We need a distance piece for the crank joint of a pneumatic swing arm. An M12 bolt passes through the ball of a rod end, then this part, then a slot in a cast aluminium crank.

- The ball's flat face is about 15 mm across.
- The crank's machined face lies 8 mm from it. Its slot is 12.5 wide, in a machined land 26 wide.
- The rod end's housing, 32 across, stands 2 mm behind the ball's face and must be free to tilt.

The nut is tightened to 35 N m, about 15 kN, and this clamping holds the pin where the user sets it. The cylinder adds up to 1,000 N across the bolt, reversing each cycle. Users shift the pin now and then. The air is warm and slightly oily. We build 600 machines a year, with one of these in each.

The two ends need different diameters. At the crank, the clamping force lands only on the metal beside the slot. A 24 mm face leaves about 167 mm² there, so 15 kN gives 90 MPa, which the casting bears. A plain 15 mm tube would leave 14 mm² and sink in.

At the ball, the part is 15 mm across for the first millimetre, matching the ball's flat. It then widens by a cone and reaches 24 mm at 2 mm from the ball. That leaves 4 mm to the housing's face, so the rod end can tilt. The small end carries 15 kN on 60 mm², 250 MPa, so it is steel.

The bore is 12.2 for the M12 bolt, and the length is 8. Every surface is round, so it is turned from free-cutting bar, parted off and faced. It is zinc plated.

The model, in CadQuery:

```python
"""Pin spacer."""

import cadquery as cq

CRANK_X = 164
CRANK_T = 12
LINK_X = 136
EYE_W = 16


def turned(*profile):
    """A revolve about z through (diameter, z)."""
    return (
        cq.Workplane("XZ")
        .polyline([(d / 2, z) for d, z in profile])
        .close()
        .revolve(360, (0, 0), (0, 1))
    )


SPACER_PROFILE = [(12.2, 0), (15, 0), (15, 1), (24, 2), (24, CRANK_X - CRANK_T - LINK_X - EYE_W / 2), (12.2, CRANK_X - CRANK_T - LINK_X - EYE_W / 2)]

result = turned(*SPACER_PROFILE)
```
